This is the turning body of a motor's power outlet. It leads wires from a vertical neck to a level plug. Datum: base's mounting face and swivel axis, z up, plug toward -y.
- Base: bore 20 from z = 12 to 2.5, then 16.04 to z = 0. A rubber brake grips a 16 mm stem between z = 2.5 and 7.5. A stop stands on the base at radius 14, 156 degrees from +x, up to z = 14.1.
- Retained by a 16 mm snap ring under z = 0; sealed by a 17 x 1.5 O-ring.
- Hood: meets this part on a 45-degree plane through z = 28 on the axis and on a level ledge at z = 37.5. It has a 19 mm bore along y at z = 28, open back to y = -1.5, and one M2.5 screw from above at y = 11. A 23 x 1.5 O-ring seals the 45-degree joint.
- Five 1.8 mm leads, and an M3 earth screw.
- 100 N up or down at the plug, y = -41. IP67.
- 10,000 a year.

One screw at the back has a poor lever against 100 N at the plug. So the elbow has two horns that reach into the hood's bore as far as y = -13.8 and hold its front down. They stand about 8 mm apart.

With horns, a lead room and a curved seal groove, this is a shape for die casting. I use zinc, with a slide for the front, and turn only the neck. The neck has a 19.94 mm journal above and a 15.96 mm stem below, so it is guided at two heights. The push gives 100 N × 41 mm = 4.1 Nm, and even the whole of it on the thinner stem makes only about 17 MPa.

A passage about 12 mm across takes the leads and a soft lining. Pockets round the earth boss keep the back wall even, and the boss is spot-faced for bare contact. A lug under the body meets the base's stop, so the leads can't be wound up.

CAD program (CadQuery, mm):

```python
"""Connector elbow."""

import math
import cadquery as cq

DRAFT, CORE_DRAFT = 1, 2  # degrees: the first on the body and its front cores, the second on the lug
STOCK = 0.6  # on the earth boss, which is spot-faced; the neck has 0.3 to 0.5
SLIP = 0.04
PITCH = {2: 0.4, 2.5: 0.45, 3: 0.5, 4: 0.7, 5: 0.8, 22: 1}
GROOVE_W = 2
GROOVE_DEPTH = 1.2
EARTH_TAP = 5.5
EARTH_BOSS_D, EARTH_BOSS_H, EARTH_SPOT_D = 5.8, 0.3, 7  # spot-faced and left bare
STEM_D = 16
SNAP_D = 15.2
SNAP_T = 1.2
SNAP_PLAY = 0.2
STEM_PROUD = 2.8
BASE_H = 12
BASE_LIP = 2.5
JOURNAL_D = 20
PASSAGE_D = 12.5
STEM_END = -STEM_PROUD
FRICTION_ROOM = 5
BARREL_Z, HOOD_R, HOOD_FRONT, HOOD_BACK, HOOD_TOP, BACK_HALF, LEDGE_Z, NECK_R = 28, 13.5, 21, 14.5, 41, 6, 37.5, 13
HOOD_SCREW_Y = 11
ELBOW_ROOM_W, ELBOW_POCKET_W, ELBOW_FLOOR, ELBOW_ROOF, ELBOW_ROOM_END, SHELL_EARTH_Z = 15, 7.4, 22, 32.8, 6.4, 27
TONGUE_D, TONGUE_PLAY, TONGUE_TOP, TONGUE_TIP, TONGUE_SEAT_END = 19, 0.1, 26, -13.8, -1.5
HOOD_SEAL_R, HOOD_SEAL_TOP, HOOD_SEAL_BEND = 11.2, 6.4, 3  # about the barrel's axis


def lean(depth, angle=DRAFT):
    return depth * math.tan(math.radians(angle))


def turned(*points):
    """Radii and heights, revolved about Z."""
    return cq.Workplane("XZ").polyline(points).close().revolve(360, (0, 0, 0), (0, 1, 0))


def ring(inner_d, outer_d, z0, z1):
    return turned((inner_d / 2, z0), (outer_d / 2, z0), (outer_d / 2, z1), (inner_d / 2, z1))


def drill_depth(m, tap_depth):
    """The tap drill goes a pitch and a half further than the tap."""
    return round(tap_depth + 1.5 * PITCH[m] + 0.1, 1)


def blind_hole(plane, d, tap_depth):
    """A tapped hole with its drill point, down from the plane; d is the thread."""
    r = (d - PITCH[d]) / 2
    depth = drill_depth(d, tap_depth)
    hole = turned((0, 0), (d / 2, 0), (d / 2, -tap_depth), (r, -tap_depth), (r, -depth), (0, -depth - 0.6 * r))
    return cq.Workplane(obj=hole.val().moved(cq.Location(plane)))


def between_discs(z0, r0, z1, r1):
    return cq.Workplane("XY", origin=(0, 0, z0)).circle(r0).workplane(offset=z1 - z0).circle(r1).loft()


STEM_R = (STEM_D - SLIP) / 2
JOURNAL_R = (JOURNAL_D - 0.06) / 2
JOURNAL_END = BASE_LIP + FRICTION_ROOM
ELBOW_RING_AT = BASE_H - 2.4
ELBOW_NECK = [(STEM_R - 0.4, STEM_END), (STEM_R, STEM_END + 0.4), (STEM_R, JOURNAL_END), (JOURNAL_R - 0.3, JOURNAL_END), (JOURNAL_R, JOURNAL_END + 0.3), (JOURNAL_R, BASE_H), (NECK_R + 0.3, BASE_H)]
ELBOW_GROOVES = [("O-ring", JOURNAL_D - 2 * GROOVE_DEPTH, ELBOW_RING_AT - GROOVE_W / 2, ELBOW_RING_AT + GROOVE_W / 2), ("snap ring", SNAP_D, -SNAP_T - SNAP_PLAY, 0)]


def cast_neck(tip, shoulder, r, *steps):
    return turned((0, tip), (STEM_D / 2 + 0.3, tip), *steps, (r - 0.05, shoulder - 0.4), (r, shoulder + 0.5), (0, shoulder + 0.5))


def neck_stock(neck, grooves):
    stock = turned(*neck, (neck[-1][0], neck[0][1]))
    for _, floor_d, z0, z1 in grooves:
        stock = stock.union(ring(floor_d, JOURNAL_D + 1, z0, z1))
    return stock


MITRE = cq.Plane((0, 0, BARREL_Z), (1, 0, 0), (0, -1, 1))
BARREL_PLANE = cq.Plane((0, -HOOD_FRONT, BARREL_Z), (1, 0, 0), (0, -1, 0))
SHELL_EARTH = cq.Plane((0, ELBOW_ROOM_END - EARTH_BOSS_H, SHELL_EARTH_Z), (-1, 0, 0), (0, -1, 0))
HOOD_TAP = 5.3


def elbow_side():
    """The elbow's side of the seam: behind the mitre and under the ledge."""
    points = [(-BARREL_Z - 10, -10), (60, -10), (60, LEDGE_Z), (LEDGE_Z - BARREL_Z, LEDGE_Z)]
    return cq.Workplane("YZ").polyline(points).close().extrude(60, both=True)


def connector_plan(z):
    less = lean(abs(z - BARREL_Z))
    side, back = HOOD_R + 2, HOOD_BACK - less
    points = [(-side, -HOOD_FRONT), (side, -HOOD_FRONT), (side, back - 11), (BACK_HALF, back), (-BACK_HALF, back), (-side, back - 11)]
    return cq.Wire.makePolygon([cq.Vector(x, y, z) for x, y in points], close=True)


def connector_body():
    """The level tube that elbow and hood share, with a flat top and a bevelled back."""
    plans = [connector_plan(z) for z in (BASE_H, BARREL_Z, HOOD_TOP)]
    return (
        cq.Workplane(BARREL_PLANE)
        .circle(HOOD_R)
        .extrude(-(HOOD_FRONT + HOOD_BACK + 1))
        .intersect(cq.Workplane(obj=cq.Solid.makeLoft(plans, True)))
    )


def hood_seal_line(wider=0.0):
    """On the mitre: round like the tube, and flattened under the hood's screw."""
    a, b = HOOD_SEAL_R + wider, HOOD_SEAL_R * math.sqrt(2) + wider
    top, bend = HOOD_SEAL_TOP * math.sqrt(2) + wider, HOOD_SEAL_BEND + wider

    def bend_centre(u):
        """Of the bend that touches the ellipse at u from its top, and the direction of the touch."""
        way = math.atan2(b * math.sin(u), a * math.cos(u))
        return a * math.sin(u) - bend * math.sin(way), b * math.cos(u) - bend * math.cos(way), way

    # the bend also touches the flat
    low, high = 0.0, math.pi / 2
    for _ in range(60):
        u = (low + high) / 2
        if bend_centre(u)[1] > top - bend:
            low = u
        else:
            high = u
    x, y, way = bend_centre(u)

    def bend_arc(side):
        return cq.Edge.makeThreePointArc(
            cq.Vector(side * a * math.sin(u), b * math.cos(u), 0),
            cq.Vector(side * (x + bend * math.sin(way / 2)), y + bend * math.cos(way / 2), 0),
            cq.Vector(side * x, top, 0),
        )

    round_part = cq.Edge.makeEllipse(
        b,
        a,
        pnt=cq.Vector(0, 0, 0),
        dir=cq.Vector(0, 0, 1),
        xdir=cq.Vector(0, 1, 0),
        angle1=math.degrees(u),
        angle2=360 - math.degrees(u),
    )
    flat = cq.Edge.makeLine(cq.Vector(x, top, 0), cq.Vector(-x, top, 0))
    line = cq.Wire.assembleEdges([round_part, bend_arc(1), flat, bend_arc(-1)])
    return cq.Face.makeFromWires(line).moved(cq.Location(MITRE))


def seal_band(width, depth):
    """Sunk into the mitre along the barrel's axis."""
    sink = cq.Vector(0, depth * math.sqrt(2), 0)
    outer = cq.Solid.extrudeLinear(hood_seal_line(width / 2), sink)
    inner = cq.Solid.extrudeLinear(hood_seal_line(-width / 2), sink)
    return cq.Workplane(obj=outer).cut(cq.Workplane(obj=inner))


def hood_groove():
    return seal_band(GROOVE_W, GROOVE_DEPTH)


def elbow_core(x, wide, z0, z1, corner, end):
    def section(y):
        more = lean(end - y)
        return cq.Sketch().rect(wide + 2 * more, z1 - z0 + 2 * more).vertices().fillet(corner + more).reset()

    return (
        cq.Workplane("XZ", origin=(x, -HOOD_FRONT, (z0 + z1) / 2))
        .placeSketch(section(-HOOD_FRONT), section(end).moved(cq.Location(cq.Vector(0, 0, -HOOD_FRONT - end))))
        .loft(ruled=True)
    )


def lower_pocket(floor):
    return elbow_core(0, ELBOW_POCKET_W, floor, ELBOW_FLOOR + 1.5, 1.5, HOOD_BACK - 3)


def elbow_room():
    """The room for the leads; three pockets round the earth screw's boss keep the back wall even"""
    room = elbow_core(0, ELBOW_ROOM_W, ELBOW_FLOOR, ELBOW_ROOF, 5.2, ELBOW_ROOM_END).union(lower_pocket(ELBOW_FLOOR - 3))
    for side in (-1, 1):
        room = room.union(elbow_core(side * 5.1, 4, SHELL_EARTH_Z - 3, SHELL_EARTH_Z + 3, 1.8, HOOD_BACK - 4.2))
    return room


def earth_boss(plane):
    """As cast; the plane is its finished face."""
    foot = plane.toWorldCoords((0, 0, -EARTH_BOSS_H))
    return cq.Workplane(obj=cq.Solid.makeCone(EARTH_BOSS_D / 2, EARTH_BOSS_D / 2 - 0.1, EARTH_BOSS_H + STOCK, foot, plane.zDir))


def earth_core():
    """A cast lead for the drill."""
    d, depth = 2.3, STOCK + EARTH_TAP
    mouth = SHELL_EARTH.toWorldCoords((0, 0, STOCK))
    return cq.Workplane(obj=cq.Solid.makeCone(d / 2, d / 2 - lean(depth, 1.5), depth, mouth, SHELL_EARTH.zDir * -1))


def tongue():
    """Its two horns reach into the hood's bore and hold its front down, so that the plug has no lever on the screw"""
    r, length = (TONGUE_D - TONGUE_PLAY) / 2, TONGUE_SEAT_END - TONGUE_TIP
    seat = cq.Vector(0, TONGUE_SEAT_END, BARREL_Z)
    side = [(TONGUE_TIP, 0), (TONGUE_SEAT_END, 0), (TONGUE_SEAT_END, TONGUE_TOP), (TONGUE_TIP, TONGUE_TOP - lean(length))]
    return (
        cq.Workplane(obj=cq.Solid.makeCone(r + 0.03, r - 0.07, length, seat, cq.Vector(0, -1, 0)))
        .faces("<Y")
        .edges()
        .chamfer(0.4)
        .intersect(cq.Workplane("YZ").polyline(side).close().extrude(HOOD_R, both=True))
        .cut(lower_pocket(BASE_H))  # parts the horns
    )


def elbow_casting():
    shoulder, journal = BASE_H, JOURNAL_D / 2 + 0.3
    neck = cast_neck(STEM_END, shoulder, NECK_R, (STEM_D / 2 + 0.5, JOURNAL_END - 0.4), (journal, JOURNAL_END - 0.4), (journal + 0.15, shoulder - 0.4))
    # the lug that meets the base's nub
    lug = (
        cq.Workplane(cq.Plane((0, NECK_R - 0.1, shoulder + 3.5), (1, 0, 0), (0, 0, -1)))
        .rect(3, 3)
        .extrude(3.2, taper=CORE_DRAFT)
    )
    return (
        connector_body()
        .union(between_discs(shoulder + 0.5, NECK_R, BARREL_Z, NECK_R + 0.3))
        .intersect(elbow_side())
        .union(neck)
        .union(lug)
        # tongue, cable way and seal groove
        .union(tongue())
        .cut(elbow_room())
        .cut(hood_groove())
        .cut(between_discs(STEM_END, PASSAGE_D / 2 + 0.1, ELBOW_FLOOR + 2, PASSAGE_D / 2 - 0.4))
        .union(earth_boss(SHELL_EARTH))
        .cut(earth_core())
    )


def make_connector_elbow():
    ledge = cq.Plane((0, HOOD_SCREW_Y, LEDGE_Z), (1, 0, 0), (0, 0, 1))
    return (
        elbow_casting()
        .cut(neck_stock(ELBOW_NECK, ELBOW_GROOVES))
        .cut(blind_hole(ledge, 2.5, HOOD_TAP))
        .cut(cq.Workplane(SHELL_EARTH).circle(EARTH_SPOT_D / 2).extrude(2 * STOCK))
        .cut(blind_hole(SHELL_EARTH, 3, EARTH_TAP))
    )


result = make_connector_elbow()
```
